A kettle pours through this piece, and the handle's foot leans on it. Distances run outward along its axis from the outer face of the vessel's wall.

- Vessel wall: 0.5 mm stainless sheet with a 27 mm hole, in a flat that is 32.5 mm across at its narrowest. The inside can be reached.
- Whistle: a flat metal rim, 24 to 29 mm across, closes the mouth at 36 mm. There is no gasket.
- Handle foot: shaped to a 27 mm cylinder, and joined to it from about 5 to 25 mm out. It brings in a share of 4.5 N·m.
- The joint with the wall must not leak or work loose.
- Boiling water and steam, food contact.
- 100,000 a year.

A straight tube does the job, so there is no drawing tool: 304 tube, 27 mm outside with a 0.5 mm wall, is sawn to length and deburred. Its square-cut end is the mouth. The rim of the tube, 26 to 27 mm across, falls inside the whistle's flat band.

The root has to pass the handle's bending into thin sheet. A weld round a plain tube end would have to carry all of it. Instead the tube is swaged in place: a bead 32 mm across and 2 mm high bears on the outside of the wall, and a flare 30 mm across turns out against the inside. The 0.5 mm between them is exactly the sheet. The bead just fits on the flat. A laser weld round the flare then seals the joint and stops it from turning.

The model, in CadQuery:

```python
"""Spout. A tube that grips the dome between its root bead and a flare inside."""

import cadquery as cq

SHEET = 0.5
SPOUT_D = 27
SPOUT_LENGTH = 36
ROOT_R = 16
ROOT_H = 2
FLARE_R = 15  # inside the dome
BEND_R = 0.9

r = SPOUT_D / 2
r_in = r - SHEET

section = (
    cq.Workplane("XZ")
    # outer face, from the mouth down to the flare
    .moveTo(r, SPOUT_LENGTH)
    .lineTo(r, ROOT_H + BEND_R)
    .tangentArcPoint((r + BEND_R, ROOT_H), relative=False)
    .lineTo(ROOT_R - BEND_R, ROOT_H)
    .tangentArcPoint((ROOT_R, ROOT_H - BEND_R), relative=False)
    .lineTo(ROOT_R, BEND_R)
    .tangentArcPoint((ROOT_R - BEND_R, 0), relative=False)
    .lineTo(r, 0)
    .lineTo(r, -SHEET)
    .lineTo(FLARE_R, -SHEET)
    # inner face, back up to the mouth
    .lineTo(FLARE_R, -2 * SHEET)
    .lineTo(r, -2 * SHEET)
    .tangentArcPoint((r_in, -SHEET), relative=False)
    .lineTo(r_in, 0)
    .tangentArcPoint((r, SHEET), relative=False)
    .lineTo(ROOT_R - BEND_R, SHEET)
    .tangentArcPoint((ROOT_R - SHEET, BEND_R), relative=False)
    .lineTo(ROOT_R - SHEET, ROOT_H - BEND_R)
    .tangentArcPoint((ROOT_R - BEND_R, ROOT_H - SHEET), relative=False)
    .lineTo(r + BEND_R, ROOT_H - SHEET)
    .tangentArcPoint((r_in, ROOT_H + BEND_R), relative=False)
    .lineTo(r_in, SPOUT_LENGTH)
    .close()
)
spout = section.revolve(360, (0, 0, 0), (0, 1, 0))

result = spout
```
